Design the upper skin of a drone's left outer wing, 1,170 mm long. Datum is the control surfaces' hinge line at the inner end. The chord falls from 400 to 212 mm, with the nose 288 mm ahead of the hinge line at the inner end and 153 mm at the outer. The ribs' flat underside lies 3.7% of chord below the hinge line. Above it the ribs' top stands at 10.3% of chord at 10%, 13% at 30% and 8.1% at 70%. Ribs leave up to about 43 mm free between them, but 94 mm over the inner servo and 84 mm over the outer. A strip backs the nose seam with the lower skin over 5 mm, and a web stands 20 to 23 mm ahead of the hinge line. Behind it, control surfaces with round noses of 16 to 9 mm radius turn. Spars carry the wing's bending. Suction reaches 1.1 kPa, and sun can heat the skin to 60 °C. The yearly need is 20.

Between ribs 43 mm apart, 1.1 kPa bends a 1 mm skin to only about 1 MPa (0.0011 × 43² / 2). Over the inner servo, at 94 mm, it is about 5 MPa. So 1 mm of ASA is enough for the air load, and it stands up to sunlight.

The skin is thermoformed over a tool that has the ribs' outline, so its inner face is the accurate one. It stops at the plane through the leading and trailing edges. That leaves an open shape that lifts off the tool, and the nose seam lands on the strip.

At the rear it runs past the web and ends 8 mm ahead of the hinge line, where it shrouds the round noses without touching them. There are no openings.

Heat is the weak point. From 20 to 60 °C the skin grows about 3 mm more than an aluminium spar, so it may ripple between ribs.

CAD program (build123d, mm):

```python
"""Left wing upper skin.

x points forward from the hinge line, and y outward from the aircraft's middle, so the inner end is at y = 850.
z = 0 is the plane through the leading and trailing edges, 11 mm below the hinge line at the inner end and 6 mm at the outer.
"""

import math
from functools import cache
from build123d import *

SKIN = 1
RIB, PLY = 3, 6
PARTING = 0.08
SEAM = 0.2  # from each end of the skin to the joint there
SHEET = 3.04
CUTTER_R, SLOT_R = 3.5, 2.5  # corners of routed windows and slots
JOINT_Y = 850
SPLIT_Y = 1400
TIP_Y = 2020
ROOT_CHORD, TIP_CHORD = 400, 212
WING_TOP = ((0, 3.5), (0.3, 4.5), (1.25, 5.7), (2.5, 6.8), (5, 8.3), (10, 10.3), (20, 12.4), (30, 13), (40, 12.7), (50, 11.7), (60, 10.2), (70, 8.1))
WING_BOTTOM = ((0, 3.5), (0.3, 2.7), (1.25, 2), (2.5, 1.5), (5, 0.9), (10, 0.35), (18, 0.05), (26, 0))
WING_HINGE = 72  # per cent of the chord
WING_WEDGE = math.atan2(WING_TOP[-1][1], 100 - WING_TOP[-1][0]) / 2  # half the trailing edge's angle
WING_FOIL = (WING_TOP, WING_BOTTOM, WING_HINGE, (100 - WING_HINGE) * math.tan(WING_WEDGE))
FLAP_LINK, AILERON_LINK, TAIL_LINK = 1125, 1730, -400  # pushrod planes
SURFACE_GAP = 1
WING_SHROUDS, TAIL_SHROUDS = (8, 9), (6, 11)  # where the upper and lower skins end, ahead of the hinge line
ARM_TOP = 17
BALL_WIDTH = 6
LINK = 69
WASHER = 0.5
LINK_OFF = WASHER + BALL_WIDTH / 2
LINK_PLANE = ARM_TOP + LINK_OFF
HATCH_X0 = -46
HATCH_X1 = 26
HATCH_Y0 = -35
HATCH_Y1 = 27
TAIL_CHORD, TAIL_START, TAIL_END = 240, 42, 868  # the tail panel's chord, and its two ends along its own hinge line
TAIL_FLANK = ((0, 0), (0.3, 1), (1.25, 1.9), (2.5, 2.6), (5, 3.55), (10, 4.7), (20, 5.75), (30, 6), (40, 5.8), (50, 5.15), (60, 4.25), (66, 3.65))
TAIL_HINGE = 69
TAIL_WEDGE = math.atan2(TAIL_FLANK[-1][1], 100 - TAIL_FLANK[-1][0])
TAIL_FOIL = (TAIL_FLANK, tuple((s, -z) for s, z in TAIL_FLANK), TAIL_HINGE, 0)


def handed(part, side):
    if side > 0:
        return part
    with BuildPart() as right:
        add(part)
        mirror(about=Plane.XZ, mode=Mode.REPLACE)
    return right.part


def lines(points):
    return [Edge.make_line(a, b) for a, b in zip(points, points[1:])]


def flat_face(points):
    return Face(Wire(lines([*points, points[0]])))


def curve(points):
    return Edge.make_spline([Vector(p) for p in points], parameters=list(range(len(points))))


def steps(a, b, pitch):
    count = max(3, round(abs(b - a) / pitch))
    return [a + (b - a) * k / count for k in range(count + 1)]


def window_sketch(windows):
    """Routed openings: (x, y, diameter) or (x, y, length, width, corner radius)."""
    with BuildSketch() as sketch:
        for x, y, *size in windows:
            with Locations((x, y)):
                Circle(size[0] / 2) if len(size) == 1 else RectangleRounded(*size)
    return sketch.sketch


@cache
def flank_normals(table):
    way = math.copysign(1, table[1][1] - table[0][1])
    edge = Edge.make_spline([Vector(p) for p in table], tangents=[Vector(0, way), (Vector(100, 0) - Vector(table[-1])).normalized()], scale=False)
    return [(p, Vector(-t.Y, t.X) * way) for k in range(25) for u in [k / 24 * (0.15 + 0.85 * k / 24)] for p, t in [(edge.position_at(u), edge.tangent_at(u))]]


def flank(foil, upper, chord, out=0, past=0):
    """One flank as (x, z) points from the hinge line, nose first, out beyond the skin's inside; the last point is the trailing edge, or past it."""
    samples = flank_normals(foil[0 if upper else 1])
    points = [((foil[2] - p.X) * chord / 100 - out * n.X, (p.Y - foil[3]) * chord / 100 + out * n.Y) for p, n in [*samples, (Vector(100, 0), samples[-1][1])]]
    last, edge = Vector(points[-2]), Vector(points[-1])
    edge += (edge - last).normalized() * past
    return [*points[:-1], (edge.X, edge.Y)]


def height_at(points, x):
    (x0, z0), (x1, z1) = next((a, b) for a, b in zip(points, points[1:]) if b[0] <= x <= a[0])
    return z0 + (z1 - z0) * (x - x0) / (x1 - x0)


def wing_chord(y):
    return ROOT_CHORD + (TIP_CHORD - ROOT_CHORD) * (y - JOINT_Y) / (TIP_Y - JOINT_Y)


def nose_radius(foil, chord):
    """Of a control surface, inside its skin."""
    return chord / 100 * (foil[3] or (100 - foil[2]) * math.sin(TAIL_WEDGE))


def wedge_flank(foil, upper, chord, out=0, past=0):
    """One flank of a control surface about its own middle plane: a round nose and a straight run to the trailing edge."""
    radius, length = nose_radius(foil, chord), math.hypot(100 - foil[2], foil[3]) * chord / 100
    angle, way = math.asin(radius / length), 1 if upper else -1
    nose = [((radius + out) * math.cos(t), way * (radius + out) * math.sin(t)) for t in steps(0, math.pi / 2 + angle, 0.17)]
    return [*nose, (-length - out * math.sin(angle) - past * math.cos(angle), way * (out * math.cos(angle) - past * math.sin(angle)))]


class Panel:
    """A pair of skins from y0 to y1 along the hinge line. Each is built about the plane through its leading and trailing edges."""

    def __init__(self, foil, chord, y0, y1, moving=False, shrouds=None):
        self.foil, self.chord, self.y0, self.y1, self.shrouds = foil, chord, y0, y1, shrouds
        self.flank = wedge_flank if moving else flank
        (nose, *_, edge), far = (self.flank(foil, True, chord(y)) for y in (y0, y1))
        edge, nose, far = Vector(edge[0], y0, edge[1]), Vector(nose[0], y0, nose[1]), Vector(far[-1][0], y1, far[-1][1])
        plane = Plane(edge, x_dir=nose - edge, z_dir=(nose - edge).cross(far - edge))
        self.frame = Location(Plane(Vector().project_to_plane(plane), x_dir=plane.x_dir, z_dir=plane.z_dir))

    def local(self, x, y, z):
        point = Plane(self.frame).to_local_coords(Vector(x, y, z))
        return round(point.X, 1), round(point.Y, 1)

    def under(self, x, y):
        """Where the lower skin lies under (x, y) of the wing."""
        return self.local(x, y, height_at(self.flank(self.foil, False, self.chord(y)), x))

    def over(self, x, y):
        return self.local(x, y, height_at(self.flank(self.foil, True, self.chord(y)), x))

    def body(self, upper, out, past):
        wires, drop = [], (-1 if upper else 1) * (8 + past)
        for y in (self.y0 - past + 3, self.y1 + past - 3):
            points = [Plane(self.frame).to_local_coords(Vector(x, y, z)) for x, z in self.flank(self.foil, upper, self.chord(y), out, past)]
            rise = Plane(self.frame).to_local_coords(Vector(0, 0, drop)) - Plane(self.frame).to_local_coords(Vector())
            lean = Plane(self.frame).to_local_coords(Vector(past / 12, 0, 0)) - Plane(self.frame).to_local_coords(Vector())
            wires.append(Wire([curve(points[:-1]), *lines([points[-2], points[-1], points[-1] + rise - lean, points[0] + rise + lean, points[0]])]))
        return Solid.extrude(Face(wires[0]), wires[1].center() - wires[0].center()) if self.chord(self.y0) == self.chord(self.y1) else Solid.make_loft(wires, True)

    def tool(self, upper):
        return self.body(upper, 0, 12)

    def rear_edge(self, upper):
        return [(self.shrouds[0 if upper else 1] if self.shrouds else self.local(self.flank(self.foil, upper, self.chord(y))[-1][0], y, 0)[0], y) for y in (self.y0, self.y1)]

    def skin(self, upper, windows=()):
        way = 1 if upper else -1
        plan = [*self.rear_edge(upper), (500, self.y1), (500, self.y0)]
        with BuildPart() as skin:
            add(self.body(upper, SKIN, 6))
            add(self.tool(upper), mode=Mode.SUBTRACT)
            add(Solid.extrude(flat_face([(x, y, way * PARTING) for x, y in plan]), (0, 0, way * 100)), mode=Mode.INTERSECT)
            if windows:
                extrude(window_sketch(windows), amount=100, both=True, mode=Mode.SUBTRACT)
        return skin.part


OUTER = Panel(WING_FOIL, wing_chord, JOINT_Y + SEAM, TIP_Y - SEAM, shrouds=WING_SHROUDS)
FIN = Panel(TAIL_FOIL, lambda y: TAIL_CHORD, -TAIL_END, -TAIL_START, shrouds=TAIL_SHROUDS)
FLAP = Panel(WING_FOIL, wing_chord, OUTER.y0 + PLY + SURFACE_GAP, SPLIT_Y - RIB / 2 - SURFACE_GAP, moving=True)
AILERON = Panel(WING_FOIL, wing_chord, SPLIT_Y + RIB / 2 + SURFACE_GAP, OUTER.y1 - PLY - SURFACE_GAP, moving=True)
RUDDERVATOR = Panel(TAIL_FOIL, FIN.chord, FIN.y0 + RIB + SURFACE_GAP, FIN.y1 - RIB - SURFACE_GAP, moving=True)
SURFACES = {"flap": (FLAP, OUTER, FLAP_LINK, WING_WEDGE, (-35, 0), 250), "aileron": (AILERON, OUTER, AILERON_LINK, WING_WEDGE, (-20, 20), 250),
            "ruddervator": (RUDDERVATOR, FIN, TAIL_LINK, 0, (-25, 25), 250)}


def hatch_windows(panel):
    x, y = LINK + (HATCH_X0 + HATCH_X1) / 2, (HATCH_Y0 + HATCH_Y1) / 2 - LINK_PLANE
    links = [link for _, fixed, link, *_ in SURFACES.values() if fixed is panel]
    notches = [(panel.shrouds[1], link - LINK_OFF - SHEET / 2, 18, 6, SLOT_R) for link in links]  # for the horns
    return [*notches, *((*panel.under(x, link + y), HATCH_X1 - HATCH_X0 + 1, HATCH_Y1 - HATCH_Y0 + 1, CUTTER_R) for link in links)]


@cache
def make_wing_skin(upper, side):
    return OUTER.skin(upper, () if upper else hatch_windows(OUTER)) if side > 0 else handed(make_wing_skin(upper, 1), side)


result = make_wing_skin(True, 1)
```
